In a robot's two largest joints, eight M10 screws clamp a cast aluminium link to a steel hub. Their heads would crush the casting. Design what goes between. Sizes are from the joint axis.

- Screws: on an 80 mm circle, the first at 0°, with heads 16 mm across and up to 39 kN each.
- Casting: 165 MPa yield, with 11 mm screw holes. Its machined recess is 98 mm across, round a 56 mm bore for cables.
- A cable window in the casting begins 50 mm from the axis and must stay open.
- The link is 18 mm thick in one joint, with 35 mm screws, and 26 mm in the other, with 45 mm screws. A 0.15 mm shim lies under it. At least 12 mm of thread must stay in the hub.
- The joint is closed and not repainted.
- 1,000 a year, two in each robot.

Bare heads would press on the casting with 39,000 N / 106 mm² = 370 MPa, more than twice its yield. One steel ring under all eight screws spreads this, and is quicker to place than eight loose washers.

At 3.04 mm thick, the load spreads at 45° from 16 to 22 mm across. Less the hole and the strip cut off by the ring's edge, that is about 260 mm², or 150 MPa on the casting. Thicker sheet would cost thread: the 35 mm screw keeps 35 − 18 − 3.04 − 0.15 = 13.8 mm in the hub.

The ring is 97.5 mm outside and 56.5 mm inside, so it drops into the recess and stays clear of the bore and the cable window. Its holes are 11 mm.

It is laser cut from 304, which takes about 600 MPa under a screw head and needs no coating.

The model, in FreeCAD:

```python
"""Hub washer 50. Spreads the load of the hub screws over the casting."""

import math
import FreeCAD as App
import Part
from FreeCAD import Vector

CLEARANCE = {2.5: 2.7, 3: 3.4, 4: 4.5, 5: 5.5, 6: 6.6, 8: 9, 10: 11}
HEAD = {2.5: 4.5, 3: 5.5, 4: 7, 5: 8.5, 6: 10, 8: 13, 10: 16}


def around(radius, count, start=None):
    """Even places on a circle; they straddle the X axis unless a first angle is given."""
    start = 180 / count if start is None else start
    return [polar(radius, start + 360 * k / count) for k in range(count)]


def polar(radius, angle):
    return radius * math.cos(math.radians(angle)), radius * math.sin(math.radians(angle))


washer = 3.04  # thickness of the steel ring under the hub screws
link_pilot = 56
hub_circle, hub_count, hub_size, hub_start = 80, 8, 10, 0
r_heads = hub_circle / 2 + HEAD[hub_size] / 2 + 1


def round_plate(outside, bore, places, hole, thickness):
    plate = Part.makeCylinder(outside / 2, thickness)
    holes = [Part.makeCylinder(hole / 2, thickness + 2, Vector(x, y, -1)) for x, y in places]
    holes.append(Part.makeCylinder(bore / 2, thickness + 2, Vector(0, 0, -1)))
    return plate.cut(holes)


result = round_plate(2 * r_heads - 0.5, link_pilot + 0.5, around(hub_circle / 2, hub_count, hub_start), CLEARANCE[hub_size], washer)
Part.show(result)
```
